A slot sensor fixed to a machine's frame must report when a sliding carriage nears the bottom of its 19 mm stroke. This part rides on the carriage's back face and breaks the beam.

Datum: an M2.5 threaded hole in that face. Distances are to the side, down, and back from the face, with the carriage at the bottom.

- Slot: 6.6 mm wide, its middle 4 mm to the side.
- Beam: crosses the slot 2.1 mm down and 6.4 mm back.
- Slot floor: 6.7 mm down. The carriage may overrun by 2.5 mm, where it meets a rubber buffer.
- A fixed plate lies 10 mm back and must not be touched.
- The signal should come within the last 2 mm of the stroke.
- No load but the carriage's own acceleration; 400 a year.

A bent strip does this job: a foot under one M2.5 screw, and a blade standing back from the carriage into the slot. I laser-cut it from 0.6 mm stainless 304 and bend it once, with a 0.6 mm inside radius.

The blade's outer face is 4.2 mm from the screw, which puts its middle at 3.9 mm, nearly centred in the slot with about 3 mm free on each side. It stands 8.4 mm back from the face. That covers the beam at 6.4 mm and leaves 1.6 mm to the fixed plate.

Its width of 6.5 mm sets the switching point. The lower edge is 3.25 mm below the screw, so it enters the beam 1.1 mm before the stroke ends. With 2.5 mm of overrun the edge is still about 1 mm above the slot's floor, which is left for the buffer's give. The free corners are rounded to 1 mm.

The model, in CadQuery:

```python
"""Lift flag. The foot lies on z = 0 with its hole at the origin; the blade rises at -X."""

import cadquery as cq

LIFT_FLAG_T, LIFT_FLAG_W, LIFT_FLAG_L, LIFT_FLAG_FOOT, LIFT_FLAG_R, LIFT_FLAG_HOLE = 0.6, 6.5, 8.4, 3, 0.6, 2.7
LIFT_FLAG_OUT, LIFT_FLAG_CORNER = 4.2, 1  # from its screw to the blade's outer face; corner radius

t, r = LIFT_FLAG_T, LIFT_FLAG_R
flag = (
    cq.Workplane("XZ")
    .polyline([(LIFT_FLAG_FOOT, 0), (LIFT_FLAG_FOOT, t), (t - LIFT_FLAG_OUT, t), (t - LIFT_FLAG_OUT, LIFT_FLAG_L),
               (-LIFT_FLAG_OUT, LIFT_FLAG_L), (-LIFT_FLAG_OUT, 0)])
    .close()
    .extrude(LIFT_FLAG_W / 2, both=True)
    .edges(cq.selectors.NearestToPointSelector((t - LIFT_FLAG_OUT, 0, t))).fillet(r)
    .edges(cq.selectors.NearestToPointSelector((-LIFT_FLAG_OUT, 0, 0))).fillet(r + t)
    .edges("(|X and >Z) or (|Z and >X)").fillet(LIFT_FLAG_CORNER)
    .faces("<Z").workplane(origin=(0, 0, 0)).hole(LIFT_FLAG_HOLE)
)

result = flag
```
